- Holds a remote control's holster on the upright of a pool caddy. The upright is a round aluminium tube, 30 mm across, and mustn't be drilled here.
- Datum: the tube's axis; the holster lies on the negative side.
- The holster has half a collar of its own, 20 mm high. Its two flat ears end 0.5 mm short of the axis and reach 28 mm to each side. Each has a 2.3 mm hole for a 2.9 x 13 mm tapping screw, 22 mm from the axis at mid-height.
- Load: holster, remote and cable plug weigh less than 5 N together; add the push of a hand.
- It must not slip down or turn on the smooth tube.
- Splashes and sun at the poolside.
- 3,000 a year.

Without a hole in the tube, only friction can hold the holster, so this part is the other half of its collar. It is moulded in ABS, which is tough and cheap but ages sooner in the sun than ASA.

The inside has the tube's own radius of 15 mm. The ears start 0.5 mm from the axis, like those of the holster, so a gap of 1 mm stays between them. The screws therefore squeeze the tube before the ears can meet, even if the tube is slightly undersized.

The collar's wall is 3 mm and the ears are 3.5 mm thick. A 13 mm screw passes ear and gap and still has 8.5 mm left for the holster. The holes are 3.3 mm wide and lie 22 mm from the axis, which leaves room for the screws' heads beside the collar.

The part is 20 mm high, the same as the holster's collar, and 55.8 mm wide. Its shape opens to one side only, so a plain two-part mould will do.

The model, in build123d:

```python
"""Holster clamp. z runs away from the upright's axis"""

from math import radians, tan
from build123d import *

WALL = 3
DRAFT = 1
CUT = Mode.SUBTRACT
CLEAR = {2.9: 3.3, 3.5: 4, 4.2: 4.8, 4: 4.5, 5: 5.5, 6: 6.6}
CADDY_D = 30


def lean(height, angle=DRAFT):
    return abs(height) * tan(radians(angle))


def outline(corners):
    """A flat outline through corners (x, y), rounded where a corner is (x, y, radius)."""
    with BuildSketch() as flat:
        Polygon(*[c[:2] for c in corners], align=None)
        for x, y, radius in (c for c in corners if len(c) > 2 and c[2]):
            fillet(flat.vertices().sort_by_distance((x, y, 0))[0], radius)
    return flat.sketch


def slab(x0, x1, y0, y1, radius=0):
    return outline([(x0, y0, radius), (x1, y0, radius), (x1, y1, radius), (x0, y1, radius)])


def panel(half_x, half_y, radius=0):
    return slab(-half_x, half_x, -half_y, half_y, radius)


def prism(sketch, z0, z1, draft=0, on=Plane.XY):
    """A sketch drawn out from z0 to z1, which narrows by the draft on its way."""
    face, way = sketch.faces()[0], Vector(0, 0, abs(z1 - z0))
    solid = Solid.extrude_taper(face, way, draft) if draft else Solid.extrude(face, way)
    return on.location * Pos(0, 0, z0) * (solid if (z1 > z0) == (solid.center().Z > 0) else solid.mirror(Plane.XY))


def peg(at, d, z0, z1, draft=0, on=Plane.XY):
    """A round body, d across at z0, which narrows by the draft towards z1."""
    plane, height = Plane((*at, z0), z_dir=(0, 0, z1 - z0)), abs(z1 - z0)
    solid = Solid.make_cone(d / 2, d / 2 - lean(height, draft), height, plane) if draft else Solid.make_cylinder(d / 2, height, plane)
    return on.location * solid


ALONG_Y = Plane.XZ  # sketches in x and z
SADDLE_H = 20
SADDLE_GAP = 0.5
SADDLE_SCREWS = [(22, -10), (-22, -10)]


def saddle_section(way):
    """Half a collar round the upright, with its two ears."""
    with BuildSketch() as flat:
        Circle(CADDY_D / 2 + WALL)
        add(panel(28, SADDLE_GAP + 3.5, 1))
        Circle(CADDY_D / 2, mode=CUT)
        add(slab(-40, 40, *sorted((way * SADDLE_GAP, -way * 40))), mode=CUT)
    return flat.sketch


with BuildPart() as clamp:
    add(prism(saddle_section(1), -SADDLE_H / 2, SADDLE_H / 2, on=ALONG_Y))
    add(prism(panel(27.9, SADDLE_H / 2, 2), SADDLE_GAP, 20, DRAFT), mode=Mode.INTERSECT)
    add([peg((x, 0), CLEAR[2.9], 0, 6) for x, _ in SADDLE_SCREWS], mode=CUT)

result = clamp.part
```
